A wheeled robot's cart needs two lengthwise members, four a year, that carry its mast and its electronics deck. Measured from the rear end, a 50 mm square aluminium upright stands on top at 0 to 50 mm, and a sloping strut lands on top at 627 to 700 mm. Cross members of 50 mm tube meet both sides at 0 to 50 and 650 to 700 mm, and all of these are welded on. A 5 mm plastic deck lies on top and is held by M3 screws on the centre line at 75 and 406 mm. Allow for the whole robot, 380 N, being set down on the middle of one member. Both ends stay open where hands can touch them.

The neighbours are 50 mm aluminium tube, so I use the same section, 50 x 50 x 3 in 6063-T6: faces come flush and the walls weld evenly. It is sawn square to 700 mm, which ends it level with the upright at the rear and with the strut's foot at the front.

With 380 N in the middle of the 650 mm between the cross members' centres, the moment is 380 x 650 / 4 = 62 N m. The section modulus is 8,340 mm3, so the stress is 7 MPa, low even for weld-softened metal.

The deck's screws go into two M3 threads cut straight through the top wall. Its 3 mm hold six turns, enough for a light deck, and no nut has to be reached inside the tube. Both open ends get a 0.3 mm edge break, outside and inside. The holes lie on the centre line, so one piece serves left and right.

The model, in FreeCAD:

```python
"""Inner rail."""

import FreeCAD as App
import Part
from FreeCAD import Vector

TUBE, WALL = 50, 3
TUBE_EDGE = 0.3  # a tube's end that stays open is deburred by hand, outside and inside
CART_L = 700
DECK_SCREWS_X = (75, 406)
THREAD = 3  # M3


def square_tube(length):
    bore = TUBE - 2 * WALL
    outside = Part.makeBox(length, TUBE, TUBE, Vector(0, -TUBE / 2, -TUBE / 2))
    inside = Part.makeBox(length + 2 * TUBE, bore, bore, Vector(-TUBE, -bore / 2, -bore / 2))
    tube = outside.cut(inside)
    ends = [e for e in tube.Edges if e.BoundBox.XLength < 0.01]
    return tube.makeChamfer(TUBE_EDGE, ends)


result = square_tube(CART_L)
for x in DECK_SCREWS_X:
    result = result.cut(Part.makeCylinder(THREAD / 2, 2 * WALL, Vector(x, 0, TUBE / 2 - 1.5 * WALL)))

Part.show(result)
```
